- Seals a small spray pump's cylinder and also acts as its outlet valve, opening at 4 to 5 bar.
- Datum: the valve seat, a flat disc 7 mm across; heights upward.
- Cylinder: 9.0 mm bore at −5.0, growing to 9.2 at 6.0. A shelf at −5.0 must stop the piston after 4.2 mm of travel.
- A vent in the cylinder's wall starts at 4.9; the piston must stay below it at rest.
- Stem: 4.0 mm rod through the middle, sealed but sliding. A step on it at 5.6 must limit the lift to 0.8 mm. The rod starts at 0.5, is full width from 0.65, and the liquid leaves through ports below it.
- Valve spring: 7.4 mm outside, 5.6 inside, presses down at 3.1 with 18.3 N and needs centring.
- Water-thin liquid with some alcohol, at up to 6 bar below and air above.
- Friction should be low, since a light spring returns it.
- 5 million a year.

Low friction and a tight seal pull against each other, so the lips are soft and press lightly. The material is LDPE, injection moulded. Each lip is 0.05 mm oversize on the radius where it sits in the tapered bore, and thins from about 0.7 mm at its root to 0.55 at its tip. Between them the waist is about 0.1 mm clear.

The hub's foot, 4.2 to 5.3 mm across, is the valve. Pressure lifts the ring outside it: π × (4.55² − 2.65²) = 43 mm², and 18.3 N / 43 mm² = 4.3 bar. A short land inside the hub grips the stem by 0.04 mm on the radius.

The lower lip ends at −0.8, which gives the 4.2 mm travel. The top is at 4.8, below the vent and 0.8 short of the stem's step. A 5.5 mm pilot centres the spring. The mould parts at the lips' ends, so no seam crosses a sealing crest.

The model, in CadQuery:

```python
"""Piston. Two lips press lightly on the bore with their crests, and the hub's free end on the stem; the hub's foot is the outlet valve."""

import cadquery as cq

BORE_R = 4.5
BORE_Z = 28.2
BORE_H = 11
BORE_DRAFT = 0.1
STROKE = 4.2
SEAT_Z = 33.2
PORT_H = 0.5
PISTON_H, PISTON_WEB, HUB_T, HUB_PRESS, PILOT_R = 3.1, 0.9, 0.55, 0.04, 2.76
LIP_H, LIP_L, LIP_TIP, LIP_ROOT, LIP_PRESS = 1.7, 1.3, 0.55, 0.65, 0.05
STEM_FOOT_R = 2

low_z, high_z, web_z = BORE_Z + STROKE - SEAT_Z, PISTON_H + LIP_H, PISTON_H - PISTON_WEB
low_r, high_r = (BORE_R + LIP_PRESS + BORE_DRAFT * (z + SEAT_Z - BORE_Z) / BORE_H for z in (low_z, high_z))
waist_r, hub_r, land_r = BORE_R - 0.05, STEM_FOOT_R + 0.1, STEM_FOOT_R - HUB_PRESS

piston = (
    cq.Workplane("XZ")
    .polyline([
        (hub_r, 0), (hub_r + HUB_T, 0), (hub_r + HUB_T + 0.04, web_z - 0.8), (hub_r + PISTON_WEB, web_z),  # hub
        (waist_r - PISTON_WEB, web_z), (waist_r - PISTON_WEB + 0.02, web_z - 0.9),  # skirt
        (waist_r - LIP_ROOT, low_z + LIP_L), (low_r - LIP_TIP, low_z), (low_r - 0.05, low_z), (low_r, low_z + 0.15),  # lower lip
        (waist_r, web_z), (waist_r, PISTON_H),
        (high_r, high_z - 0.15), (high_r - 0.05, high_z), (high_r - LIP_TIP, high_z), (waist_r - LIP_ROOT, high_z - LIP_L),  # upper lip
        (waist_r - LIP_ROOT, PISTON_H), (PILOT_R, PISTON_H), (PILOT_R - 0.02, high_z), (hub_r - 0.02, high_z),  # pilot for the valve spring
        (hub_r - 0.05, PORT_H + 0.9), (land_r, PORT_H + 0.4), (land_r, PORT_H + 0.25),  # land on the stem
    ])
    .close()
    .revolve(360, (0, 0), (0, 1))
)

result = piston
```
